Two of a spraying drone's four rotors turn clockwise, seen from above, with three folding blades each. This is one such blade.

Datum: the blade's pivot, an upright 8 mm pin 36 mm from the shaft.
- Propeller diameter 710 mm; a guard's inner side is 404 mm from the shaft.
- At the pin the blade is squeezed between two flat washers, 16 mm across. The height between them is 6 mm.
- It swings on the pin by hand for packing, and swings out by itself in flight.
- Lift per blade: 22 N at 2,700 rpm for 0.83 N·m, and 45 N at 3,850 rpm for 1.7 N·m.
- Mass about 50 g, so the outward pull is 1,350 N at full speed.
- The three blades of a propeller must match in weight.
- Rain, pesticide, 0 to 40 °C.
- 600 a year.

Matching weight, a twisted shape and 600 a year point to one mould. I use PA6 with 30% glass, gated at the root so that the fibres run along the blade. The parting line follows the chord, and the edges are about 0.9 mm thick over the working length so that they fill.

The blade is 319 mm long from the pivot. Its chord is widest, 62 mm, at 76 mm out, and falls to 21 mm at the tip. The air meets the fast tip at a flatter angle, so the pitch drops from 21 to 10 degrees.

The root is a disc 21 mm across and 6 mm thick with an 8.2 mm bore. Beside the bore 77 mm² remains, so the pull makes 18 MPa there.

The neck, 24 x 5.3 mm, is the doubtful place. Lift alone would bend it to 80 MPa or more. The outward pull straightens the blade and relieves this, but by how much must be shown in a spin test.

CAD program (CadQuery, mm):

```python
"""Clockwise blade."""

import math
import cadquery as cq

PROP_D = 710
BLADE_R = 36
BLADE_PIN = 8
BLADE_ROOT_D = 21
BLADE_ROOT_T = 6
BLADE_ROWS = ((3, 9.5, 19, 5.6, 0, 4.6), (18, 11, 24, 5.3, 3, 3.2), (36, 13, 35, 4.8, 10, 1.6), (55, 15, 52, 4.4, 17, 1.0),
              (76, 16, 62, 4.2, 21, 0.9), (105, 16, 59, 4.0, 20, 0.9), (145, 15, 52, 3.6, 17.5, 0.9), (195, 14, 44, 3.1, 14.5, 0.9),
              (245, 12, 35, 2.5, 12.5, 0.9), (290, 10, 27, 2.0, 11, 0.9), (PROP_D / 2 - BLADE_R, 8, 21, 1.6, 10, 0.9))


def sin(degrees):
    return math.sin(math.radians(degrees))


def cos(degrees):
    return math.cos(math.radians(degrees))


def chord_point(row, share, hand):
    """A point of a blade section's chord, from the leading edge (0) to the trailing edge (1)."""
    x, lead, chord, _, pitch, _ = row
    ahead = lead - share * chord
    return cq.Vector(x, hand * ahead * cos(pitch), ahead * sin(pitch))


def aerofoil(row, hand):
    thick, edge = row[3], row[5]
    shares = (0, 0.04, 0.12, 0.3, 0.5, 0.75, 1)
    heights = (0, 0.5, 0.82, 1, 0.88, 0.52, 0)
    skins = [[chord_point(row, u, hand) + cq.Vector(0, 0, way * (edge / 2 + (thick - edge) * part * h)) for u, h in zip(shares, heights)]
             for way, part in ((1, 1 - 0.1 * edge), (-1, 0.1 * edge))]
    curves = [cq.Edge.makeSpline(skin, parameters=[u**0.7 for u in shares]) for skin in skins]
    return cq.Wire.assembleEdges([curves[0], cq.Edge.makeLine(skins[0][-1], skins[1][-1]),
                                  curves[1], cq.Edge.makeLine(skins[1][0], skins[0][0])])


def blade_of(hand):
    """About its pivot; hand +1 turns anticlockwise seen from above and blows downward."""
    root = cq.Workplane("XY").circle(BLADE_ROOT_D / 2).extrude(BLADE_ROOT_T / 2, both=True)
    pin = cq.Workplane("XY").circle(BLADE_PIN / 2 + 0.1).extrude(BLADE_ROOT_T, both=True)
    blade = cq.Workplane(obj=cq.Solid.makeLoft([aerofoil(row, hand) for row in BLADE_ROWS]))
    return blade.union(root).cut(pin)


result = blade_of(-1)
```
